Each end of an 11 mm push rod, with a glass core, braid and four wires, needs a fitting that holds 200 N and keeps sewage out of its connector; 400 a year. Positions are from the shoulder where the next part seats. That part is a sleeve, 30 mm outside and 24.1 mm in the bore, at least 18 mm deep, held by three M3 countersunk screws 12 mm ahead of the shoulder. Inside goes a connector's carrier: its head is 16.9 mm across and 7 mm long, its body 14.95 mm and 5 mm long with an O-ring, and solder cups stand 3 mm behind it. Its face lies 16 mm ahead, and an M3 set screw locks it, also at 12 mm. The wires need 12 mm of slack behind the cups. At the rod's side an M16 x 1 gland screw with a 10 mm nose squeezes a rubber sleeve of 15 x 11 x 10 mm. The whole must slide both ways through a 32 mm throat.

Sewage and a sliding fit rule out paint, so the fitting is turned from 316 and passivated. It is 67 mm long and 30 mm across at most, and tapers to 20 mm at the tail so that it doesn't catch when it is drawn back through the throat.

From the tail, an M16 thread leads to a 15 mm pocket. It leaves 8.8 mm for the 10 mm rubber sleeve, which is squeezed by 12% and grips the jacket. An 11.1 mm bore follows, with a groove of 13 mm. The jacket ends there, and epoxy round braid and core keys into the groove, so the pull doesn't hang on rubber alone.

A 15 mm chamber holds the wires' slack, and a 17 mm seat stops the carrier. The front is a plain spigot, 24 x 16 mm, so nothing turns once the wires are soldered. Its four M3 holes lie outside the carrier's O-ring, and water in them gets no further.

The part in OpenSCAD (millimetres):

```openscad
// Termination. The tail's end lies on z = 0 and the spigot points up; the shoulder is at z = 51.

$fn = 96;
eps = 0.01;

SOCKET_TAIL = 12;
SOCKET_CUPS = 3;

COLLAR_D = 30;
SPIGOT_D = 24;
SPIGOT_L = 16;
SPIGOT_SCREWS_AT = 12;
SPIGOT_SCREWS = [90, 210, 330];
CARRIER_SCREW = 30;

CHAMBER_D = 15;
CHAMBER_L = SOCKET_TAIL + SOCKET_CUPS + 12;
CARRIER_SEAT = 17;
CARRIER_HEAD = 7;

// Skins and bores are lists of [diameter, z].
SPIGOT_SKIN = [  // from its shoulder, like the bore
    [COLLAR_D - 0.6, 0],
    [SPIGOT_D, 0],
    [SPIGOT_D, SPIGOT_L - 0.8],
    [SPIGOT_D - 1.6, SPIGOT_L]
];
SPIGOT_BORE = [
    [CHAMBER_D, SPIGOT_L - CHAMBER_L],
    [CHAMBER_D, SPIGOT_L - CARRIER_HEAD - 0.8],
    [CHAMBER_D + 0.8, SPIGOT_L - CARRIER_HEAD],
    [CARRIER_SEAT, SPIGOT_L - CARRIER_HEAD],
    [CARRIER_SEAT, SPIGOT_L - 0.3],
    [CARRIER_SEAT + 0.6, SPIGOT_L]
];

TAIL_D = 24;
TAIL_END = 20;
COLLAR_AT = 24;
POTTED_TO = 40;
ROD_WAY = 11.1;
TERMINATION_END = POTTED_TO + CHAMBER_L;
TERMINATION_L = TERMINATION_END - SPIGOT_L;
TERMINATION_SKIN = [
    [TAIL_END, 0],
    [TAIL_D, 6],
    [TAIL_D, COLLAR_AT - 6],
    [COLLAR_D, COLLAR_AT],
    [COLLAR_D, TERMINATION_L - 0.3],
    for (p = SPIGOT_SKIN) [p[0], TERMINATION_L + p[1]]
];

GLAND_THREAD = 16;
GLAND_TAPPED = 9;
GLAND_L = 10;
SLEEVE_D = 15;
SLEEVE_FITTED = 8.8;
SLEEVE_END = GLAND_L + SLEEVE_FITTED;
TERMINATION_BORE = [
    [GLAND_THREAD, 0],
    [GLAND_THREAD, GLAND_TAPPED],
    [SLEEVE_D, GLAND_TAPPED],
    [SLEEVE_D, SLEEVE_END],
    [ROD_WAY, SLEEVE_END],
    [ROD_WAY, POTTED_TO],
    for (p = SPIGOT_BORE) [p[0], TERMINATION_L + p[1]]
];
POTTING_KEY = [13, 22, 28];  // the jacket ends in this groove; its end, the braid and the core are potted in epoxy, which keys into it


// Half of a turned piece's section: recesses, as [diameter, start, end], are cut in the bore.
module half_section(skin, bore, recesses = []) {
    difference() {
        polygon([
            for (p = skin) [p[0] / 2, p[1]],
            for (i = [len(bore) - 1 : -1 : 0]) [bore[i][0] / 2, bore[i][1]]
        ]);
        for (r = recesses)
            translate([0, r[1]])
                square([r[0] / 2, r[2] - r[1]]);
    }
}

// A spigot's M3 tapped holes, for its three screws and for the carrier's set screw.
module spigot_holes(depth = 5) {
    for (angle = concat(SPIGOT_SCREWS, [CARRIER_SCREW]))
        rotate([0, 0, angle])
            translate([SPIGOT_D / 2 - depth, 0, SPIGOT_SCREWS_AT])
                rotate([0, 90, 0])
                    cylinder(r = 1.5, h = depth + eps);
}

module termination() {
    difference() {
        rotate_extrude()
            half_section(TERMINATION_SKIN, TERMINATION_BORE, recesses = [POTTING_KEY]);
        translate([0, 0, TERMINATION_L])
            spigot_holes();
    }
}

termination();
```
